This part is the load-carrying half of a plug-in power supply's earthed case, 68 wide, 185 long, 40.4 high. A 0.8 mm cover closes left, top and front. Datum: lower front left corner; x right, y rear, z up; mm.

- Board: 4.2 standoffs at x/y 8.5/6, 55.5/6, 61/138.6; M2.5 screws from below at 8.5/78, 60/78, 8.3/133.6.
- M4 earth stud at 19.4/162, its lug pointing left.
- Rear face, x/z: inlet opening 20×27.5 at 13/17.5; 4 mm light at 22.9/35.2; fan 40×40×28 at 45.7/20.2, holes 32 apart, finger-safe.
- Handle screws: rear 28/11.2 and 28/29.2; right side y/z 192/20.2.
- Latch arm leaves at z 36, x 2.6–10; stop it at 13.2.
- Cover screws: left y/z 8.5/8.5, 163/8.5; rear x/z 17.6/35.6; top x/y 63.4/146.6; right y/z 4.1/28.
- Bay key: upper right front corner, 2.6×2.8×27.
- Outside flush. Handle pull 100 N, inlet push 60 N.
- 300,000 yearly.

Floor, right wall and rear panel come from one blank of 0.8 mm galvanised steel in a progressive die, so handle and plug loads pass through folds into the floor. The left stays open for assembly; a low lip there carries two tabs for the cover's screws.

Fan and two sheets would need 41.6 mm of height, so the floor is cut out under the fan. The panel holds a guard of 33 hexagons, 5 across flats, with 0.8 webs. Its right edge has a flange, located by a 2.2 mm peg in the wall.

Drawn collars double the M2.5 thread length to 1.6 mm. Countersinks 0.5 deep keep heads flush. The stud sits in a 0.7 mm dimple that hides its head, and a lance beside it stops the lug from turning. The wall runs on as an ear for the handle's side screw and is lowered at the front for the key. The panel's slot ends at x 13.2 to stop the latch arm.

CAD program (CadQuery, mm):

```python
"""Base."""

import math
import cadquery as cq

W, L, H = 68, 185, 40.4
T, R = 0.8, 0.8  # sheet, inner bend radius
B = T + R  # what a bend takes of each face
EDGE_R, RELIEF = 0.4, 1  # least corner of a punch, width of a bend relief
KEY_L = 28
KEY_DROP = 3.2
KEY_GAP = 2
SEAM, LAP_Y = 0.2, 101  # the top lies beside the right wall up to LAP_Y, then on it
SIDE_SCREW = (4.1, 28)
TOP_SCREW, TOP_TAB = (63.4, 146.6), 7.2
LIP_H, LIP_END, LIP_TAB = 4.3, 181, 8  # the floor's lip behind the left wall
LEFT_SCREWS, LEFT_SCREW_Z = (8.5, 163), 8.5
REAR_SCREW = (17.6, 35.6)
FAN_GAP_X = 25.3
FLOOR_GAP_X, FLOOR_GAP_Y, FLOOR_END = (26, 64.3), 155.6, 182.5  # the fan reaches into the floor too
PANEL_FLANGE, PANEL_GAP, PEG, PEG_D, PEG_H = 9.5, 0.05, (181.2, 6.4), 2.2, 0.45  # the panel's flange is pegged into the right wall
GUARD_HOLE, GUARD_PITCH = 5, 5.8  # the fan guard's honeycomb
GUARD_ROWS = ((-2, 5), (-1.5, 5), (-2, 5), (-1.5, 4))  # first hole and count, from the middle row out; the handle's feet keep their lands
EAR_L, EAR_H = 11, 10  # the right wall's ear beside the handle
M25_HEAD = 4.2
SINK_DEPTH = 0.5
COLLAR = {3: 1, 2.5: 0.8}  # height of the drawn and tapped collars
ARM_Z = 36
CATCH_PLAY = 0.4
ARM_X = (2.6, 10)
LATCH_ROOT, LATCH_SWING = 141, 4.2  # where the leaf bends, and degrees until the catch lies 0.6 inside the wall's face
FAN_P = 32
FAN_X, MID_Z, FAN_SCREW_HOLE = 45.7, H / 2, 4.3
HANDLE_X = 46
HANDLE_W = 42.4
LEG = 6.4
EAR_SCREW_Y = 7
POST_SCREWS = (-9, 9)
INLET_AT = (13, 17.5)
INLET_CUT = (27.5, 20)
LED_AT, LED_HOLE = (22.9, 35.2), 4
EARTH_AT = (19.4, 162)
STUD_D = 4
DIMPLE_D = 9
DIMPLE_H = 0.7
LUG_BARREL = 3.3
LANCE = (3, 4.5)
LANCE_OUT = 8
BOARD_SCREWS = ((8.5, 6), (55.5, 6), (61, 138.6))
SPACERS = ((8.5, 78), (60, 78), (8.3, 133.6))
STANDOFF_D = 4.2
ARM_STOP = ARM_X[1] + (L - LATCH_ROOT) * math.tan(math.radians(LATCH_SWING))
POST_X = HANDLE_X - (HANDLE_W - LEG) / 2
HANDLE_SCREWS = [(POST_X, MID_Z + z) for z in POST_SCREWS]
FAN_SCREWS = [(FAN_X + i * FAN_P / 2, MID_Z + k * FAN_P / 2) for i in (-1, 1) for k in (-1, 1)]
GUARD = [(FAN_X + (first + i) * GUARD_PITCH, MID_Z + k * GUARD_PITCH * math.sin(math.radians(60)))
         for row, (first, count) in enumerate(GUARD_ROWS) for k in {-row, row} for i in range(count)]
LANCE_ROOT = (EARTH_AT[0] - LANCE_OUT, EARTH_AT[1] + (LUG_BARREL + T) / 2 + 0.1)
COUNTERSINK = (M25_HEAD - 2 * SINK_DEPTH, M25_HEAD, 90, T)  # hole, head, angle, depth


def outline(*corners):
    """A face from its corners, each (u, v) or (u, v, radius)."""
    points = [cq.Vector(corner[0], corner[1], 0) for corner in corners]
    face = cq.Sketch().face(cq.Wire.makePolygon(points, close=True))
    for u, v, radius in (corner for corner in corners if len(corner) == 3):
        face = face.reset().vertices(cq.selectors.NearestToPointSelector((u, v, 0))).fillet(radius)
    return face.reset()


def bend(start, end, toward):
    """The radius of a bend: it begins on the side `toward` and turns right-handed about the line from start to end."""
    along = cq.Vector(*end) - cq.Vector(*start)
    return (
        cq.Workplane(cq.Plane(start, toward, cq.Vector(*toward).cross(along)))
        .moveTo(R, 0)
        .rect(T, along.Length, centered=False)
        .revolve(90, (0, 0, 0), (0, 1, 0))
    )


ear, tab = (MID_Z - EAR_H / 2, MID_Z + EAR_H / 2), (TOP_SCREW[1] - TOP_TAB / 2, TOP_SCREW[1] + TOP_TAB / 2)
tab_z, flange_x, e = H - T - B, W - T - PANEL_GAP - B, EDGE_R
cell_r = GUARD_HOLE / 2 / math.cos(math.radians(30))
cell = outline(*[(cell_r * math.cos(math.radians(a)), cell_r * math.sin(math.radians(a)), e)
                 for a in range(30, 390, 60)])  # of the fan guard

# floor
floor = (
    outline((T + B, 0), (W - B, 0), (W - B, FLOOR_END), (FLOOR_GAP_X[1], FLOOR_END, e), (FLOOR_GAP_X[1], FLOOR_GAP_Y, 1),
            (FLOOR_GAP_X[0], FLOOR_GAP_Y, 2.5), (FLOOR_GAP_X[0], L - B), (T + B, L - B))
    .push(BOARD_SCREWS).circle(STANDOFF_D / 2, mode="s").reset()
    .push([(LANCE_ROOT[0], LANCE_ROOT[1] + LANCE[1] / 2)]).rect(*LANCE, mode="s").reset()
)
base = cq.Workplane("XY").placeSketch(floor).extrude(T)

# lance
base = base.union(
    cq.Workplane("XY", origin=(*LANCE_ROOT, T / 2)).box(LANCE[0], T, LANCE[1], centered=(True, True, False))
)

# the dimple takes the earth stud's head
dimple = cq.Workplane(obj=cq.Solid.makeCone(DIMPLE_D / 2 + DIMPLE_H, DIMPLE_D / 2, DIMPLE_H))
base = base.union(dimple.translate((*EARTH_AT, T))).cut(dimple.translate((*EARTH_AT, 0)))
base = (
    base.copyWorkplane(cq.Workplane("XY"))
    .pushPoints([EARTH_AT]).circle(STUD_D / 2).cutBlind(T + DIMPLE_H)
)
base = (
    base.copyWorkplane(cq.Workplane("YX"))  # from below
    .pushPoints([(y, x) for x, y in SPACERS]).cskHole(*COUNTERSINK)
)

# lip with two screw tabs; the front one backs the grille's corner
base = base.union(bend((T + B, 0, B), (T + B, LIP_END, B), (0, 0, -1)))
top, half = LEFT_SCREW_Z + LIP_TAB / 2, LIP_TAB / 2
spans = ((T + SEAM, LEFT_SCREWS[0] + half), (LEFT_SCREWS[1] - half, LEFT_SCREWS[1] + half))
tabs = [c for y0, y1 in spans for c in ((y0, LIP_H, e), (y0, top, 2), (y1, top, 2), (y1, LIP_H, e))]
lip = outline((0, B), (0, LIP_H, e), *tabs, (LIP_END, LIP_H, 1), (LIP_END, B))
base = base.union(cq.Workplane("YZ", origin=(T, 0, 0)).placeSketch(lip).extrude(T))

# right wall with the handle's ear
base = base.union(bend((W - B, FLOOR_END, B), (W - B, 0, B), (0, 0, -1)))
low, step = H - KEY_DROP - T, KEY_L + KEY_GAP / 2
wall = (
    outline((0, B), (L, B, e), (L, ear[0], 1), (L + EAR_L, ear[0], 3), (L + EAR_L, ear[1], 3), (L, ear[1], 1), (L, H, 1),
            (tab[1] + RELIEF, H, 1), (tab[1] + RELIEF, tab_z - T, e), (tab[1], tab_z - T, e), (tab[1], tab_z), (tab[0], tab_z),
            (tab[0], tab_z - T, e), (tab[0] - RELIEF, tab_z - T, e), (tab[0] - RELIEF, H - T, e), (LAP_Y - SEAM, H - T), (LAP_Y - SEAM, H, e),
            (step, H, 1), (step, low, e), (0, low, 1))
    .push([PEG]).circle(PEG_D / 2 + 0.1, mode="s").reset()
)
base = base.union(cq.Workplane("YZ", origin=(W - T, 0, 0)).placeSketch(wall).extrude(T))

# tab for the top screw
base = base.union(bend((W - B, tab[1], tab_z), (W - B, tab[0], tab_z), (1, 0, 0)))
tip = TOP_SCREW[0] - TOP_TAB / 2
top_tab = outline((W - B, tab[0]), (W - B, tab[1]), (tip, tab[1], 2), (tip, tab[0], 2))
base = base.union(cq.Workplane("XY", origin=(0, 0, H - 2 * T)).placeSketch(top_tab).extrude(T))

# input panel
base = base.union(bend((T + B, L - B, B), (FLOOR_GAP_X[0], L - B, B), (0, 0, -1)))
sill, x = ARM_Z - CATCH_PLAY, FLOOR_GAP_X[0] + RELIEF
inlet = cq.Sketch().rect(INLET_CUT[1], INLET_CUT[0]).vertices().fillet(2).reset()
panel = (
    outline((T + SEAM, B, e), (x, B, e), (x, T / 2, e), (flange_x, T / 2, 1), (flange_x, H), (FAN_GAP_X + SEAM, H, e), (FAN_GAP_X + SEAM, H - B - SEAM, e),
            (ARM_STOP, H - B - SEAM, 1), (ARM_STOP, sill), (T + SEAM, sill, 1))
    .push([INLET_AT]).face(inlet, mode="s").reset()
    .push([LED_AT]).circle(LED_HOLE / 2, mode="s").reset()
    .push(FAN_SCREWS).circle(FAN_SCREW_HOLE / 2, mode="s").reset()
    .push(GUARD).face(cell, mode="s").reset()
)
base = base.union(cq.Workplane("XZ", origin=(0, L, 0)).placeSketch(panel).extrude(T))

# the panel's flange
base = base.union(bend((flange_x, L - B, 2 * B), (flange_x, L - B, H), (1, 0, 0)))
flange = outline((L - B, 2 * B), (L - B, H), (L - PANEL_FLANGE, H, 1), (L - PANEL_FLANGE, 2 * B, 1))
base = base.union(cq.Workplane("YZ", origin=(flange_x + R, 0, 0)).placeSketch(flange).extrude(T))
base = (
    base.copyWorkplane(cq.Workplane("YZ", origin=(flange_x + R, 0, 0)))
    .pushPoints([PEG]).circle(PEG_D / 2).extrude(T + PEG_H)
    .pushPoints([PEG]).circle(PEG_D / 2).cutBlind(PEG_H)
)

# collars
for plane, points in (
    (cq.Workplane("YZ", origin=(T, 0, 0)), [(y, LEFT_SCREW_Z) for y in LEFT_SCREWS]),
    (cq.Workplane("XZ", origin=(0, L, 0)), [REAR_SCREW]),
):
    base = (
        base.copyWorkplane(plane)
        .pushPoints(points).circle((2.5 + T) / 2).extrude(T + COLLAR[2.5])
        .pushPoints(points).circle(2.5 / 2).cutBlind(T + COLLAR[2.5])
    )
base = (
    base.copyWorkplane(cq.Workplane("XY", origin=(0, 0, H - T)))
    .pushPoints([TOP_SCREW]).circle((3 + T) / 2).extrude(-(T + COLLAR[3]))
    .pushPoints([TOP_SCREW]).circle(3 / 2).cutBlind(-(T + COLLAR[3]))
)

# countersinks in the right wall and, from inside, in the panel
base = (
    base.copyWorkplane(cq.Workplane("YZ", origin=(W, 0, 0)))
    .pushPoints([SIDE_SCREW, (L + EAR_SCREW_Y, MID_Z)]).cskHole(*COUNTERSINK)
)
base = (
    base.copyWorkplane(cq.Workplane("XZ", origin=(0, L - T, 0)))
    .pushPoints(HANDLE_SCREWS).cskHole(*COUNTERSINK)
)

result = base
```
